Please design the pulley that drives a pool robot's track. Zero is the shoulder of the steel shaft that it sits against; plus is outward.

The shaft's seat is 16.7 mm long and tapers from 16.35 mm at the shoulder to 16.0 mm at its end, with a flat 6.5 mm from the axis. Beyond it a bearing housing, 22 mm across, starts at 17.5 mm and keeps the pulley from coming off. The track lies from 3.5 to 30.5 mm. It is 3 mm thick, with inner teeth 2.4 mm high at 11 mm pitch; the speed calls for 16 teeth a turn. Its inner edge needs guiding.

The gearmotor gives 4 N m at 50 rpm, both ways, and 8 N m when it stalls. All this runs in chlorinated water with sand, ungreased. Yearly need: 20,000.

Sixteen teeth at 11 mm give a pitch radius of 28.0 mm. The track is wider than the shaft's seat is long, and the bearing housing stands in the way, so the pulley is a cup: a short hub, a web at the inner end and a rim that reaches over the housing.

It is moulded in acetal, which slides on the track's teeth without grease and takes up little water.

The web is 3 mm thick and runs out to a flange of 60 mm, which guides the track's inner edge. The rim is 28.5 mm long, 1.5 mm more than the track. Four ribs of 2.2 mm tie it to the hub.

The bore follows the shaft's taper and is 0.08 mm tight. The flat carries the torque: with pressure rising toward one edge, 3 x 4,000 N mm / (4.66² x 16.7 mm³) gives a peak of 33 MPa, which acetal stands. At the stall's 8 N m it is 66 MPa, about acetal's yield point, but only at the edge: with the pressure levelled out at 65 MPa the flat holds 65 x 4.66² x 16.7 / 2 = 11,800 N mm, so it stands a short stall.

These sums need the flat to bear over its whole length. The shaft's flat is parallel to the axis, so the bore's flat has no draft and lies 6.5 mm from the axis all the way. With the 0.6 degrees that the round part of the bore has, the two flats would lie 0.17 mm apart at the shoulder and the load would fall on the outer end. The bore is moulded on a polished core pin, which the round part's draft helps to free. The web's inner corners have 1.4 mm fillets.

The model, in CadQuery:

```python
"""Drive pulley. z = 0 is the shaft's shoulder, and z points outward."""

import math
import cadquery as cq

DRAFT, LONG_DRAFT = 1.0, 0.6  # degrees, on short and on deep walls
TOOTH_PITCH, PULLEY_TEETH = 11, 16
PULLEY_R = PULLEY_TEETH * TOOTH_PITCH / math.tau
TRACK_W = 27
TRACK_T = 3
TOOTH_H = 2.4
BUSH_Y = 178
SHOULDER_Y = BUSH_Y - 0.8
WEB = 3
WEB_R, TOOTH_FOOT_R = 1.4, 0.7  # fillets on the web; that round the teeth clears the track's edge
PULLEY_Y = 160.5
PULLEY_BORE = 16
PULLEY_FLAT = 6.5


def tan(degrees):
    return math.tan(math.radians(degrees))


def turned(*points):
    """A solid of revolution about z, from its half section: (radius, z)."""
    return cq.Workplane("XZ").polyline(points).close().revolve(360, (0, 0), (0, 1))


def toothed_rim(pitch_r, teeth, z0, z1):
    """A rim for the track's teeth, with a groove on +x; it narrows toward z1."""
    r, less = pitch_r - TRACK_T / 2, (z1 - z0) * tan(LONG_DRAFT)
    floor = r - TOOTH_H - 0.2

    def groove(z, more):
        points = [(floor - more, -1.6 - more, z), (r + 1, -3 - more, z), (r + 1, 3 + more, z), (floor - more, 1.6 + more, z)]
        return cq.Wire.makePolygon([cq.Vector(*p) for p in points], close=True)

    cutter = cq.Solid.makeLoft([groove(z0, 0), groove(z1, less)], True)
    grooves = cq.Workplane("XY").newObject(
        [cutter.rotate(cq.Vector(0, 0, 0), cq.Vector(0, 0, 1), i * 360 / teeth) for i in range(teeth)]
    )
    rim = turned((floor - 2, z0), (r, z0), (r - less, z1), (floor - 2 + less, z1))
    return rim.cut(grooves)


def rim_foot(wheel, inside):
    """The edges in which a toothed rim meets the web, inside it or round its teeth."""
    web = wheel.faces("|Z").filter(lambda face: abs(face.Center().z - WEB) < 0.1)
    dish, flange = sorted(web.vals(), key=lambda face: face.BoundingBox().xmax)
    return (dish.outerWire() if inside else flange.innerWires()[0]).Edges()


hub = SHOULDER_Y - PULLEY_Y
pulley = (
    turned((0, 0), (PULLEY_R + 1.96, 0), (PULLEY_R + 2, WEB), (11, WEB), (10.7, hub), (0, hub))
    .edges(cq.selectors.RadiusNthSelector(1))
    .fillet(WEB_R)
    .union(toothed_rim(PULLEY_R, PULLEY_TEETH, WEB, WEB + TRACK_W + 1.5))
)
pulley = pulley.newObject(rim_foot(pulley, inside=True)).fillet(WEB_R)
pulley = pulley.newObject(rim_foot(pulley, inside=False)).fillet(TOOTH_FOOT_R)

ribs = (
    cq.Workplane("XY", origin=(0, 0, WEB))
    .polarArray(16.5, 180 / PULLEY_TEETH, 360, 4)
    .rect(12.4, 2.2)
    .extrude(hub - 2 - WEB, taper=DRAFT)
)

r = PULLEY_BORE / 2 - 0.04
# only the round part has draft: the flat is parallel to the axis, as the shaft's is
bore = turned((0, 0), (r + hub * tan(LONG_DRAFT), 0), (r, hub), (0, hub)).cut(
    cq.Workplane("XY", origin=(PULLEY_FLAT, 0, 0)).box(PULLEY_BORE, PULLEY_BORE, hub, centered=(False, True, False))
)

result = pulley.union(ribs).cut(bore)
```
